This part turns the panel frame of a solar tracker: a worm drives it, and the frame bolts to its top. Take z = 0 under the teeth.

The worm has one right-handed start, module 2, 20 deg, and a pitch diameter of 36. It is an hourglass that wraps our wheel, so that several teeth bear at once, each along a line. Its axis is 80 mm from ours at z = 16, and the ratio is 62:1. Two tapered bearings carry the part; their cups are 80 mm outside, with their backs at z = 18 and z = 22. The frame sits at z = 53 on six M10 bolts on a 100 mm circle. An outer lip seal runs on 115 mm from z = 37.5 to 49.5, and an inner seal presses into an 80 mm bore from z = 42.5 to 50.5. The part is lowered through a 129 mm opening.

It must hold 2,200 N m standing, with 1,100 N m of tilt. Grease inside, weather outside. We need 2,000 a year, and we cannot grind teeth.

Joining teeth and output ring in one forging avoids a bolted joint that would have to pass 2,200 N m. The steel is C45, because it can be induction hardened at the teeth while the bolt threads stay soft.

The teeth are 32 mm wide and plain helical at 3.2 deg, so an ordinary hob cuts them. They are 128.2 mm over the tips and pass the opening.

The bolt holes are the tight spot. On a 100 mm circle an M10 thread would leave 2.5 mm under the 115 mm seal track. I counterbore 10.5 mm for the first 18 mm and tap the next 14. The track then has a plain 2.25 mm wall. A step of 119 mm below the seal gives the threads 4.5 mm, and it stays just inside the tooth roots at 119.2, clear of the hob.

A 4 mm shoulder, 73 mm in bore, separates the two cups. Their seats are ground 0.04 mm under size for a press fit.

CAD program (FreeCAD, mm):

```python
"""Worm wheel. Wheel and output ring in one, with z = 0 under its teeth."""

import FreeCAD as App
import Part
from FreeCAD import Vector
from math import acos, atan, cos, degrees, radians, sin, tan

CENTRES = 80  # slewing axis to worm axis
WORM_HEIGHT = 48  # worm axis above the housing's back face, which lies 32 below z = 0
RING_FACE = 85  # output face above the housing's back face; POST_SHOULDER and RING_STEP_TOP count from there too
LEAD_IN = 0.5  # chamfer on bores, spigots and shaft ends
EDGE_BREAK = 0.3
BOLT_CIRCLE, BOLTS, BOLT_D = 100, 6, 10
RING_THREAD = 14
POST_SHOULDER = 30
MAIN_BEARING = (50, 80, 20, 20, 15.5, 22)  # ISO 355 32010: bore, outside, width, cone, cup, rollers
RING_BORE, MAIN_WIDTH = MAIN_BEARING[1:3]
SPACER_L = 4
CUP_SHOULDER_D, CUP_GRIP, RING_FILLET = 73, 0.04, 0.8  # the cups sit in a P7 bore
UPPER_CUP = POST_SHOULDER + MAIN_WIDTH + SPACER_L
RING_D = 115
RING_COUNTERBORE = (10.5, 18)  # ISO 273 fine; the ring's threads begin under it, below the thin wall of the seal's track
RING_STEP_D, RING_STEP_TOP = 119, 68  # backs the first turns of those threads, under the seal and inside the hob's path
MODULE, WHEEL_TEETH, WHEEL_WIDTH, PRESSURE_ANGLE = 2, 62, 32, 20
WHEEL_BACKLASH = 0.08
TOOTH_CHAMFER = 1.5
WORM_PITCH_D = 2 * CENTRES - MODULE * WHEEL_TEETH
HELIX = round(degrees(atan(MODULE / WORM_PITCH_D)), 1)
WHEEL_R = MODULE * WHEEL_TEETH / cos(radians(HELIX)) / 2
WHEEL_BOTTOM = WORM_HEIGHT - WHEEL_WIDTH / 2
PITCH = {3: 0.5, 4: 0.7, 5: 0.8, 6: 1, 10: 1.5}  # ISO 261 coarse
Z_AXIS = Vector(0, 0, 1)


def polar(r, angle):
    return r * cos(radians(angle)), r * sin(radians(angle))


def turned(*points):
    """Revolves a half section about Z. A point is (r, z), or (r, z, chamfer)."""
    corners = [Vector(p[0], 0, p[1]) for p in points]
    half = []
    for i, p in enumerate(points):
        if len(p) == 3:
            for neighbour in (corners[i - 1], corners[(i + 1) % len(corners)]):
                half.append(corners[i] + (neighbour - corners[i]).normalize() * p[2])
        else:
            half.append(corners[i])
    return Part.Face(Part.makePolygon(half + half[:1])).revolve(Vector(0, 0, 0), Z_AXIS, 360)


def drilled(d, depth, thread=None, thread_depth=0, mouth=0, point=140):
    """The room of a blind hole that runs down from z = 0, with its drill point, thread and chamfer."""
    wide = (thread or d) / 2
    top = [(wide + mouth, 1), (wide + mouth, 0), (wide, -mouth)] if mouth else [(wide, 1)]
    step = [(wide, -thread_depth), (d / 2, -thread_depth)] if thread else []
    return turned((0, 1), *top, *step, (d / 2, -depth), (0, -depth - d / 2 / tan(radians(point / 2))))


def tap_drill_depth(d, depth):
    return depth + 3 * PITCH[d]


def tapped(d, depth, point=140):
    return drilled(d - PITCH[d], tap_drill_depth(d, depth), d, depth, point=point)


def gear_outline(module, teeth, thinning, tip=1, root=1.25, helix=0):
    """Involute teeth, the first one on +X. Each flank is an arc through three points of the involute."""
    pitch = module * teeth / cos(radians(helix)) / 2
    base, outer, inner = pitch * cos(radians(PRESSURE_ANGLE)), pitch + tip * module, pitch - root * module
    involute = lambda r: degrees(tan(acos(base / r)) - acos(base / r))
    half = lambda r: 90 / teeth - degrees(thinning / 2 / pitch) + involute(pitch) - involute(r)
    at = lambda r, angle: Vector(*polar(r, angle), 0)
    radii = inner, (inner + outer) / 2, outer
    edges = []
    for k in range(teeth):
        a, b = 360 * k / teeth, 360 * (k + 1) / teeth
        edges.append(Part.Arc(*(at(r, a - half(r)) for r in radii)).toShape())
        edges.append(Part.Arc(*(at(outer, a + side * half(outer)) for side in (-1, 0, 1))).toShape())
        edges.append(Part.Arc(*(at(r, a + half(r)) for r in reversed(radii))).toShape())
        edges.append(Part.LineSegment(at(inner, a + half(inner)), at(inner, b - half(inner))).toShape())
    return Part.Wire(edges)


WHEEL_TWIST = degrees(WHEEL_WIDTH * tan(radians(HELIX)) / WHEEL_R)

face, tip, bore = RING_FACE - WHEEL_BOTTOM, WHEEL_R + MODULE, (RING_BORE - CUP_GRIP) / 2
upper, lower, ledge = UPPER_CUP - WHEEL_BOTTOM, UPPER_CUP - SPACER_L - WHEEL_BOTTOM, RING_STEP_TOP - WHEEL_BOTTOM
teeth = gear_outline(MODULE, WHEEL_TEETH, WHEEL_BACKLASH, tip=1.2, helix=HELIX)
teeth_top = teeth.rotated(Vector(0, 0, 0), Z_AXIS, WHEEL_TWIST).translated(Vector(0, 0, WHEEL_WIDTH))
wheel = Part.makeLoft([teeth, teeth_top], True, True)

blank = turned((0, -1), (tip - TOOTH_CHAMFER - 1, -1), (tip, TOOTH_CHAMFER), (tip, WHEEL_WIDTH - TOOTH_CHAMFER),
               (tip - TOOTH_CHAMFER - 1, WHEEL_WIDTH + 1), (0, WHEEL_WIDTH + 1))
# the blank's seam runs in a tooth gap, so that it splits no tooth
wheel = wheel.common(blank.rotated(Vector(0, 0, 0), Z_AXIS, 180 / WHEEL_TEETH + WHEEL_TWIST / 2))

ring = turned((0, WHEEL_WIDTH), (RING_STEP_D / 2, WHEEL_WIDTH), (RING_STEP_D / 2, ledge, EDGE_BREAK),
              (RING_D / 2, ledge), (RING_D / 2, face, 2 * LEAD_IN), (0, face))
corner = [e for e in ring.Edges if isinstance(e.Curve, Part.Circle)
          and abs(e.Curve.Radius - RING_D / 2) < 1e-4 and abs(e.Curve.Center.z - ledge) < 1e-4]
wheel = wheel.fuse(ring.makeFillet(RING_FILLET, corner))

wheel = wheel.cut(turned((0, 0), (bore + LEAD_IN, 0), (bore, LEAD_IN), (bore, lower), (CUP_SHOULDER_D / 2, lower),
                         (CUP_SHOULDER_D / 2, upper), (bore, upper), (bore, face - LEAD_IN),
                         (bore + LEAD_IN, face), (0, face)))

counterbore = drilled(*RING_COUNTERBORE, mouth=EDGE_BREAK)
thread = tapped(BOLT_D, RING_COUNTERBORE[1] + RING_THREAD)
for i in range(BOLTS):
    place = Vector(*polar(BOLT_CIRCLE / 2, 360 * i / BOLTS), face)
    wheel = wheel.cut(counterbore.translated(place))
    wheel = wheel.cut(thread.translated(place))

result = wheel
Part.show(result)
```
